The long sides of a mobile robot's base need a cover over wheels and castors, to keep shoes and cables out.

Heights are from the floor. Corner pieces leave an opening 848 mm long. In it stand two M6 threads facing outward, 812 mm apart and 82 mm up. The chassis plate's edge runs the whole length just behind the cover's inner face, between 122 and 132 mm.

A safety scanner looks out at 182.5 mm, so nothing may rise above 140 mm. Leave at least 25 mm to the floor. The cover carries only its own weight and takes knocks from feet. It is wiped with cleaner, and service staff take it off to reach the wheels. We build 40 a year.

A flat sheet is enough here: 846.2 × 100 × 1.5 mm of DC01, cut by laser and powder coated against the cleaner. It has no bends, because the chassis plate's edge backs its top 10 mm along the whole length and stops a kick there.

It reaches from 32 to 132 mm above the floor, so its top is level with the chassis plate and leaves the scanner's view free. At each end 0.9 mm stays open to the corner, which takes up cutting and coating tolerance.

The sheet weighs 846 × 100 × 1.5 mm³ × 7.85 g/cm³ = 1.0 kg, and two M6 screws carry that easily. Their holes are Ø7, so the skirt can be shifted a little until both gaps look alike. Two screws also make it quick to remove. The lower 90 mm stand free between the ends and will give under a hard kick.

CAD program (CadQuery, mm):

```python
"""Side skirt."""

import cadquery as cq

CART_LENGTH = 960
CORNER = 56
CHASSIS_TOP = 132
SKIRT_UNDER = 32
SKIN = 1.5
SKIN_GAP = 1.2
SKIN_SCREW_EDGE = 18
SKIRT_SCREWS = (82,)
CLEARANCE = {3: 3.4, 4: 4.5, 5: 5.5, 6: 6.6, 8: 9, 10: 11}

SIDE_WIDTH = CART_LENGTH - 2 * CORNER


def panel_screws(width, heights):
    return [(side * (width / 2 - SKIN_SCREW_EDGE), y) for side in (-1, 1) for y in heights]


width = SIDE_WIDTH
heights = SKIRT_SCREWS

result = (
    cq.Workplane("XY", origin=(0, SKIRT_UNDER, 0))
    .box(width - SKIN_GAP * 1.5, CHASSIS_TOP - SKIRT_UNDER, SKIN, centered=(True, False, False))
    .faces(">Z")
    .workplane(origin=(0, 0, 0))
    .pushPoints(panel_screws(width, heights))
    .hole(CLEARANCE[6] + 0.4)
)
```
